This lever drives a juice press by hand through two links. Positions are from the axle's centre, with the press shut.

- Axle: 12 mm, carried in a head that fills the middle out to 26 mm each side.
- Two link pins, 12 mm, 50 mm from the axle, 7 degrees forward of straight down. The links also reach 26 mm out. Caps close all pins 41.3 mm out.
- Grip: a rubber sleeve with a 13.5 mm bore 73 mm deep and a groove 12 mm from its mouth. Its mouth is about 123 mm forward and 199 mm down, and it points 37 degrees forward of down.
- Stop: a rubber nose of 6.5 mm radius, centred 98 mm forward and 191 mm down.
- A cup 113 mm across, centred 19.5 mm forward, with its rim 159 mm down.
- Swing: about 170 degrees, forward and up from shut. Meanwhile a 14 mm rod, centred 19.5 mm forward, rises between the arms to 116 mm above the axle.

The hand pulls with up to 250 N, 280 mm from the axle; each link pushes back with 2 kN. Juice splashes it. 20,000 a year.

Head and links fill the middle, so the lever is a fork. Its eyes run from 26.3 to 41 mm each side, which leaves 0.3 mm of play at both faces for the coat.

Each arm passes through both eyes, so it starts 7 degrees off plumb. Carried straight on it would land in the cup, so the arms sweep forward, join above its front edge and run on as one shank. The shank's side rests on the rubber nose.

Where the shank gets down to its slimmest, 17 by 18 mm, about 89 mm from the hand, 250 N makes 22 Nm. On a section of roughly 470 mm³ that is about 47 MPa, which is low for ductile iron.

A 15 mm tang stretches the grip's 13.5 mm bore, and a rib 1.5 mm high locks in its groove. A 29 mm collar backs the grip's mouth.

I have it sand cast on its side, with a core for the fork. The eyes are faced, and reamed in line so that the pins turn freely. Powder coat covers all but the bores.

CAD program (build123d, mm):

```python
"""Lever."""

from math import cos, radians, sin, tan
from build123d import *

DRAFT = 1.5
BOSS_DRAFT = 5
EDGE = 2
CRANK = 50
CRANK_ANGLE = 7
KNEE = (-CRANK * sin(radians(CRANK_ANGLE)), -CRANK * cos(radians(CRANK_ANGLE)))  # the link pins, from the axle
PIVOT_D = 12
END_PLAY = 0.3
LINK_Y, LINK_EYE_T, LEVER_OUT = 17, 9, 41  # the widths across the press
LINK_OUT = LINK_Y + LINK_EYE_T
LEVER_IN = LINK_OUT + END_PLAY
HANDLE_ANGLE, COLLAR, SHANK_R = 37, (-120.5, -195.5), 8.5
ALONG = (sin(radians(HANDLE_ANGLE)), cos(radians(HANDLE_ANGLE)))
ARM_ROWS = [(-7, -47.5, 62, 11.5, 39.5, 2.5), (-23.5, -57.5, 54, 12, 39.5, 2.5), (-38, -69.5, 45, 12, 39.5, 2.5),
            (-50.5, -84, 37, 11.5, 38, 2.5), (-60.5, -100, 29, 11, 34, 3), (-68.5, -117, 25, 10, 26, 4),
            (-76.5, -134.5, 27, 9.5, 16, 5), (-86.5, -150.5, 35, 9, 10.5, 6),
            *[(COLLAR[0] + s * ALONG[0], COLLAR[1] + s * ALONG[1], HANDLE_ANGLE, SHANK_R, 9, 6) for s in (38, 19, 0)]]
CRANK_ROWS = [(0, 0, CRANK_ANGLE, 8.5, 39.5, 2), (*KNEE, CRANK_ANGLE, 9.5, 39.5, 2)]
RIDGE = 4.5  # how far the crest on the side of the bar stands out
AXLE_EYE_D, KNEE_EYE_D, EYE_EDGE, PAD_D, PAD_H = 29, 31, 1.2, 24, 1
CROTCH, CROTCH_ANGLE, CROTCH_DEPTH = (-65, -110), 30, 38  # where the slot of the fork ends
COLLAR_D, COLLAR_T, COLLAR_EDGE = 29, 8.5, 3.5
TANG_D = 15
TANG_LENGTH = 72
RIB_AT, RIB_R, RIB_H = 12, 2.5, 1.5  # a rib round the tang locks in a groove of the grip
HANDLE = Location((COLLAR[0], 0, COLLAR[1]), (0, 180 + HANDLE_ANGLE, 0))  # z runs down the grip
ON_FLOOR = (Align.CENTER, Align.CENTER, Align.MIN)


def near(shape, *points):
    """The shape's vertex nearest to each point."""
    return [shape.vertices().sort_by_distance(p)[0] for p in points]


def drafted(outline, height, angle):
    """The outline drawn out along its normal, narrowing by the draft angle."""
    face = outline.faces()[0]
    plane = Plane(face) if height > 0 else Plane(face).reverse()
    with BuildPart(mode=Mode.PRIVATE) as prism:
        extrude(face, height)
        draft([f for f in prism.faces() if abs(f.normal_at().dot(plane.z_dir)) < 0.5], plane, angle)
    return prism.part


def across(x, z, slope):
    """The plane that cuts the lever square at this place; its y is the axle's direction."""
    return Plane(origin=(x, 0, z), x_dir=(cos(radians(slope)), 0, -sin(radians(slope))), z_dir=(sin(radians(slope)), 0, cos(radians(slope))))


def bar(rows):
    """A bar with a crest on each side, drafted from the middle plane."""
    with BuildPart(mode=Mode.PRIVATE) as lofted:
        for x, z, slope, high, wide, corner in rows:
            shoulder = (high - (wide - RIDGE) * tan(radians(DRAFT)), wide - RIDGE)
            shoulders = [(u * shoulder[0], v * shoulder[1]) for u, v in ((1, 1), (-1, 1), (-1, -1), (1, -1))]
            with BuildSketch(across(x, z, slope)) as section:
                Polygon((high, 0), shoulders[0], (0, wide), shoulders[1], (-high, 0), shoulders[2], (0, -wide), shoulders[3], align=None)
                fillet(near(section, *shoulders), corner)
                fillet(near(section, (0, wide), (0, -wide)), EDGE)
        loft()
    return lofted.part


def lever_solid(stock=0):
    """The lever with its fork still filled."""
    with BuildPart() as lever:
        for centre, d in (((0, 0), AXLE_EYE_D), (KNEE, KNEE_EYE_D)):
            with BuildSketch(Plane.XZ, mode=Mode.PRIVATE) as outline:
                with Locations(centre):
                    Circle(d / 2)
            eye = drafted(outline.sketch, LEVER_OUT, DRAFT)
            add(eye.fillet(EYE_EDGE, eye.edges().group_by(Axis.Y)[0]))
            if stock:
                with BuildSketch(Plane.XZ.offset(LEVER_OUT), mode=Mode.PRIVATE) as pad:
                    with Locations(centre):
                        Circle(PAD_D / 2)
                add(drafted(pad.sketch, stock, BOSS_DRAFT))
        mirror(about=Plane.XZ)
        add(bar(CRANK_ROWS))
        add(bar(ARM_ROWS))
        with BuildPart(mode=Mode.PRIVATE) as handle:
            Cylinder(COLLAR_D / 2, COLLAR_T)
            fillet(handle.edges().filter_by(GeomType.CIRCLE), COLLAR_EDGE)
            Cylinder(TANG_D / 2, COLLAR_T / 2 + TANG_LENGTH, align=ON_FLOOR)
            fillet(handle.edges().group_by(Axis.Z)[-1], COLLAR_EDGE)
            with Locations((0, 0, COLLAR_T / 2 + RIB_AT)):
                Torus(TANG_D / 2 + RIB_H - RIB_R, RIB_R)
            fillet(handle.edges(Select.NEW), EDGE)
        add(HANDLE * handle.part)
        fillet([e for f in lever.faces().filter_by(Plane(HANDLE)) for w in f.inner_wires() for e in w.edges()], EDGE)
    return lever.part


def fork_room(stock=0):
    """The room between the arms, less the pads on the inside of the eyes."""
    half = LEVER_IN + PAD_H
    with BuildPart() as room:
        with BuildSketch(across(*CROTCH, CROTCH_ANGLE).rotated((0, -90, 0))):
            with Locations((CROTCH_DEPTH, 0)):
                Ellipse(CROTCH_DEPTH, half)
                Rectangle(4 * CRANK, 2 * half, align=(Align.MIN, Align.CENTER))
        extrude(amount=2 * CRANK, both=True)
        for side in (1, -1):
            with Locations([Location((x, side * (LEVER_IN - stock), z), (-side * 90, 0, 0)) for x, z in ((0, 0), KNEE)]):
                Cone(PAD_D / 2, PAD_D / 2 + (PAD_H + stock) * tan(radians(BOSS_DRAFT)), PAD_H + stock, align=ON_FLOOR, mode=Mode.SUBTRACT)
    return room.part


with BuildPart() as lever:
    add(lever_solid())
    add(fork_room(), mode=Mode.SUBTRACT)
    with Locations([Location((x, 0, z), (90, 0, 0)) for x, z in ((0, 0), KNEE)]):
        Hole(PIVOT_D / 2)

result = lever.part
```
